A locked fork damper needs a relief valve that opens between 90 and 110 bar. This part is the seat for its ball. Distances are from the end face of the steel spindle that it fits into.

- Spindle: 4 mm bore, blind at 21 mm, with a 2 mm vent across it at 18 mm that lets the oil out; its end face is 8 mm wide at the narrowest.
- Ball: 3 mm, hardened steel.
- Spring behind the ball: 3.7 mm outside, 0.6 mm wire, 17 mm free, 3.6 N/mm, resting on the blind end of the bore. It should be squeezed by about 5 mm.
- A floor lies 3 mm in front of the end face, with the 4 mm oil inlet in it.
- Oil pushes the seat inward at up to 150 bar. The seat must neither move nor leak round its outside.
- 30,000 a year.

Opening pressure is spring force over orifice area, so the two sizes that matter are the hole and the length. A 6.8 mm body puts the ball's centre 8.1 mm into the bore. The ball sinks into the spring, which is 2.5 mm wide inside, so the spring starts only 0.6 mm past that centre. It is then 12.3 mm long and pushes with 4.7 × 3.6 = about 17 N. A 1.5 mm hole has 1.77 mm², which gives 96 bar, or 100 bar if the spring's end is ground flat.

A 6 mm body is too short. The spring then pushes with only 3.9 × 3.6 = about 14 N, and the valve opens at 80 bar, or 84 bar with a ground end, which is 6 to 10 bar below the 90 bar that is needed.

Brass C360 turns quickly and is soft enough for the ball to bed itself a tight line on the edge of the hole.

The body is 4.03 mm in a 4 mm bore, a heavy press in which the brass yields a little and seals round the outside. Its last 0.6 mm tapers to 3.7 mm to start it straight. A collar, 6 mm across and 1 mm thick, sets the depth and keeps the oil from driving the seat inward. It leaves 2 mm to the floor for the flow.

Such a small hole passes little oil, so pressure will rise well above the opening pressure in a very fast hit.

CAD program (CadQuery, mm):

```python
"""Relief seat."""

import cadquery as cq

RELIEF_D = 4
ORIFICE = 1.5
RELIEF_SEAT_L = 6.8  # sets the spring's squeeze, and so the opening pressure
RELIEF_COLLAR_D = 6
RELIEF_GRIP = 0.03


def turned(*corners):
    """A body of revolution about Z through (diameter, z) corners."""
    section = cq.Workplane("XZ").polyline([(d / 2, z) for d, z in corners]).close()
    return section.revolve(360, (0, 0, 0), (0, 1, 0))


seat = turned((ORIFICE, -1), (RELIEF_COLLAR_D, -1), (RELIEF_COLLAR_D, 0), (RELIEF_D + RELIEF_GRIP, 0),
              (RELIEF_D + RELIEF_GRIP, RELIEF_SEAT_L - 0.6), (RELIEF_D - 0.3, RELIEF_SEAT_L), (ORIFICE, RELIEF_SEAT_L))

result = seat
```
